This base closes a plug-in timer relay and carries its 14 blades and its magnet. We need 100,000 a year.

Datum: x from the case's rim, positive inwards; y from the middle; z from the lower edge.

- Socket top: 21 x 27 outline.
- Blades: roots 2.7 x 0.5 from x = -0.2 to 1.6, with 3.1 wide shoulders at x = 1.6. They stand at z = 6.4 (y ±6.6) and at z = 12.75, 19.05 and 23.15 (y ±2.2, ±6.6).
- Contacts: 2.6 in diameter, centred at x = 5.1, in the upper two rows.
- Case: 19 x 25 inside; side windows from x = 1.5 to 3.5, 4.2 high at mid-height; rim tabs 5 high, reaching 0.5 back.
- Magnet yoke: rear face at x = 3; foot 6 wide with an 8 x 2.4 T-head, top at z = 10.4; M2 thread at z = 7.5 for a 4 mm pan-head screw.
- 250 V between poles; 60 N pull on the case.

The base must hold live blades and set the magnet's place, so I mould it in PBT-GF30 V0, which is stiff and flame retardant.

Each blade passes a 1.8 floor. Outside, a 3.6 x 1.8 pocket lengthens the surface path and leaves room to stake the blade. Inside, 0.8 barriers reach x = 7.8, which is 1.4 past the contacts' edge. A 1 mm shelf separates the common blades from the yoke.

The yoke's T-head presses into a seat 0.04 smaller a side, so it cannot shift and upset the contact gap. The screw head sits in a 4.6 counterbore, below the flange's face.

Two ramped lugs reach 0.4 behind the case's wall. At 60 N they bear 60 / (2 x 0.4 x 3.7) = 20 MPa. Eight crush ribs, 0.04 proud of the case's inside, stop rattle. Notches in the flange take the rim tabs and let the mould's cavity reach the lugs without slides.

The part in CadQuery (millimetres):

```python
"""Base."""

import math

import cadquery as cq

WIDTH = 21
HEIGHT = 27
WALL = 1
MID = HEIGHT / 2
DRAFT = 0.5
PLAY = 0.1
CRUSH = 0.04  # a side, in press fits and on crush ribs
WINDOW_X = 1.5
TAB_H = 5
BLADE_T = 0.5
PITCH = 4.4
POLES = [(n - 1.5) * PITCH for n in range(4)]
SUPPLY = [POLES[0], POLES[3]]
BETWEEN = [-PITCH, 0, PITCH]
SUPPLY_Z = 6.4
COMMON_Z = SUPPLY_Z + 6.35
NO_Z = COMMON_Z + 6.3
NC_Z = NO_Z + 4.1
CONTACT_PINS = [(y, z) for z in (NC_Z, NO_Z) for y in POLES]
SOLDER_PINS = [(y, COMMON_Z) for y in POLES] + [(y, SUPPLY_Z) for y in SUPPLY]
FLANGE, PAD, PAD_W, PAD_H, PAD_Z, BOSS_D = 1, 0.4, 18.6, 14, 18, 4.4
LUG_X, LUG_H, LUG_OUT = WINDOW_X + PLAY / 2, 3.7, 0.5
FLOOR, SKIRT, RIB, BARRIER, BARRIER_T, CELL_X = 1.6, 4.2, 1, 7.8, 0.8, -0.2
CRUSH_R, CRUSH_Y, CRUSH_Z = 0.5, 7.5, 10.5  # ribs round the skirt
SEAT_X = 3
SCREW_X = 1.3
SCREW_Z = 7.5
ROOT_W = 2.7
FOOT_W = 6
FOOT_TOP = 10.4
TENON_W, TENON_H = 8, 2.4  # the foot's T-head, pressed into the base, keeps the contacts' setting


def across(x, z=0):
    """The plane square to the length; its sketch coordinates are y and z."""
    return cq.Workplane("YZ", origin=(x, 0, z))


wide, high = WIDTH - 2 * (WALL + PLAY), HEIGHT - 2 * (WALL + PLAY)
shelf = FOOT_TOP + RIB / 2 + PLAY  # the wall between the poles and the yoke's foot

base = across(0, MID).rect(WIDTH, HEIGHT).extrude(-FLANGE).edges("|X").fillet(0.8)
base = base.cut(
    across(0, MID).rarray(WIDTH, 1, 2, 1).rect(WIDTH - wide, TAB_H + 3 * PLAY).extrude(-FLANGE)
)
pad = across(-FLANGE, PAD_Z).rect(PAD_W, PAD_H).extrude(-PAD).edges("|X").fillet(0.6)
bosses = across(-FLANGE).pushPoints(SOLDER_PINS[4:]).circle(BOSS_D / 2).extrude(-PAD)
base = base.union(pad).union(bosses).faces("<X").edges().fillet(0.2)

skirt = cq.Sketch().rect(wide, high).vertices().fillet(0.8).reset()
base = base.union(across(0, MID).placeSketch(skirt).extrude(SKIRT, taper=2 * DRAFT))

# ramped snap lugs
x, y = LUG_X, wide / 2
lug = (
    cq.Workplane("XY", origin=(0, 0, MID))
    .polyline([(x, y - PLAY), (x + 1.9, y - PLAY), (x + 0.8, y + LUG_OUT), (x, y + LUG_OUT)])
    .close()
    .extrude(LUG_H / 2, both=True)
    .edges("|Z").edges(">Y").edges(">X")
    .fillet(1)
)
base = base.union(lug).union(lug.mirror("XZ"))

# crush ribs hold the case firm
rib_x = SKIRT - 0.6
rib_r = CRUSH_R - rib_x * math.tan(math.radians(DRAFT))
tip_r = rib_r - 0.55 * math.tan(math.radians(20))
rib = (
    cq.Workplane("XY")
    .polyline([(0, 0), (0, CRUSH_R), (rib_x, rib_r), (rib_x + 0.55, tip_r), (rib_x + 0.55, 0)])
    .close()
    .revolve(360, (0, 0, 0), (1, 0, 0))
)
inset = WALL + CRUSH_R - CRUSH
for y, z in [(WIDTH / 2 - inset, CRUSH_Z), (CRUSH_Y, HEIGHT / 2 - inset)]:
    for side in (-1, 1):
        for end in (-1, 1):
            base = base.union(rib.translate((0, side * y, MID + end * z)))

# Inside: a cell for each pole, the yoke's T-shaped seat, barriers
cells = (
    cq.Sketch()
    .push([(0, MID)])
    .rect(wide - 2 * RIB, high - 2 * RIB)
    .reset()
    .vertices()
    .fillet(0.3)
    .reset()
    .push([(0, shelf), (0, (COMMON_Z + NO_Z) / 2)])
    .rect(wide, RIB, mode="s")
    .reset()
    .push([(y, shelf + MID) for y in BETWEEN])
    .rect(BARRIER_T, HEIGHT, mode="s")
    .reset()
    .push([(0, shelf / 2)])
    .rect(TENON_W + 2 * BARRIER_T, shelf, mode="s")
    .reset()
)
base = base.cut(across(SKIRT).placeSketch(cells).extrude(FLOOR - SKIRT, taper=DRAFT))

tenon = (
    across(SEAT_X, FOOT_TOP - TENON_H / 2)
    .rect(TENON_W - 2 * CRUSH, TENON_H - 2 * CRUSH)
    .extrude(SKIRT)
)
foot = across(SEAT_X, (FOOT_TOP - TENON_H) / 2).rect(FOOT_W + 2 * PLAY, FOOT_TOP).extrude(SKIRT)
base = base.cut(tenon.union(foot))

barriers = (
    across(SKIRT)
    .pushPoints([(y, (NO_Z + NC_Z) / 2) for y in BETWEEN])
    .rect(BARRIER_T, 8.4)
    .extrude(BARRIER - SKIRT, taper=DRAFT)
)
shelf_barrier = (
    across(SKIRT, shelf)
    .rect(TENON_W + 2 * BARRIER_T, RIB)
    .extrude(BARRIER - SKIRT, taper=DRAFT)
)
base = base.union(barriers).union(shelf_barrier).faces(">X").edges().chamfer(0.2)

# Outside: a creepage pocket round each blade, and the sunk screw
pins = across(CELL_X).pushPoints(CONTACT_PINS + SOLDER_PINS)
base = base.cut(pins.rect(3.6, 1.8).extrude(-FLANGE - PAD).edges("|X").fillet(0.6))
pins = across(CELL_X).pushPoints(CONTACT_PINS + SOLDER_PINS)
base = base.cut(pins.rect(ROOT_W, BLADE_T).extrude(FLOOR - CELL_X))

screw = cq.Plane(origin=(-FLANGE, 0, SCREW_Z), xDir=(0, 1, 0), normal=(-1, 0, 0))
base = base.copyWorkplane(cq.Workplane(screw)).cboreHole(2 * 1.2, 2 * 2.3, FLANGE + SCREW_X)

result = base
```
